Inside an optical encoder, a 0.3 mm foil disc of 50 mm diameter must turn with a 7.99 mm shaft end, and this part joins the two. Take the disc's front face as datum: the shaft ends 0.6 mm behind it and has a flat 0.5 deep that reaches 7.4 mm in front of it, a fixed circlip lies 9.3 mm in front, a circuit board 2.6 mm behind, and fixed parts come within 10.2 mm of the axis. At assembly the disc is set 0.5 mm from a fixed mask and locked there, and it must go on at one angle and one way up only, with station 1 on the side of the shaft's flat, in each of 1,500 encoders a year.

The gap is set at assembly, so the hub has to slide and then lock. I give it an 8 mm bore and one M3 screw that bears on the shaft's flat. The screw sits 4.2 mm ahead of the disc, well inside the flat's length.

It is turned from aluminium 6061, with bore and disc seat in one chucking so that the disc runs square. The body is 19 mm across, 0.7 clear of the fixed parts, and 8.4 long, 0.9 short of the circlip. With 0.01 mm of clearance on that length, the disc's rim tilts only about 0.03 mm, little against a gap of 0.5.

A 14 mm nose, 0.8 high, centres the disc, and glue on the seat round it holds the disc on. Its two flats lie 5 and 6 mm from the axis. Being unequal, they refuse a disc that is turned or upside down. The 5 mm flat is on the screw's side, which ties station 1 to the shaft's flat.

CAD program (CadQuery, mm):

```python
"""Disc hub. z = 0 is its front end and +z points to the rear; the disc's front face, the brief's datum, lies at z = HUB_L."""

import cadquery as cq

BREAK = 0.3  # broken edges
HUB_D, HUB_BORE, HUB_L = 19, 8, 8.4
HUB_NOSE_D, HUB_NOSE_H = 14, 0.8
KEY_X, KEY_Y = 6, 5  # two unequal flats: the disc is pushed home on them, and fits at one angle and one way up only
SET_SCREW_D = 3


def keyed(d):
    """A circle with the two flats of the hub's nose. The long one lies on the side of the set screw and of station 1."""
    return (
        cq.Sketch()
        .circle(d / 2)
        .push([(KEY_X - d / 2, KEY_Y - d / 2)])
        .rect(d, d, mode="i")
        .reset()
    )


nose = (
    cq.Workplane("XY", origin=(0, 0, HUB_L))
    .placeSketch(keyed(HUB_NOSE_D))
    .extrude(HUB_NOSE_H)
)

set_screw_hole = (
    cq.Workplane("XZ", origin=(0, 0, HUB_L / 2))
    .circle(SET_SCREW_D / 2)
    .extrude(-HUB_D)
)

result = (
    cq.Workplane("XY")
    .circle(HUB_D / 2)
    .extrude(HUB_L)
    .union(nose)
    .faces("<Z")
    .workplane(origin=(0, 0, 0))
    .hole(HUB_BORE)
    .faces("<Z")
    .edges()
    .chamfer(BREAK)
    .cut(set_screw_hole)
)
```
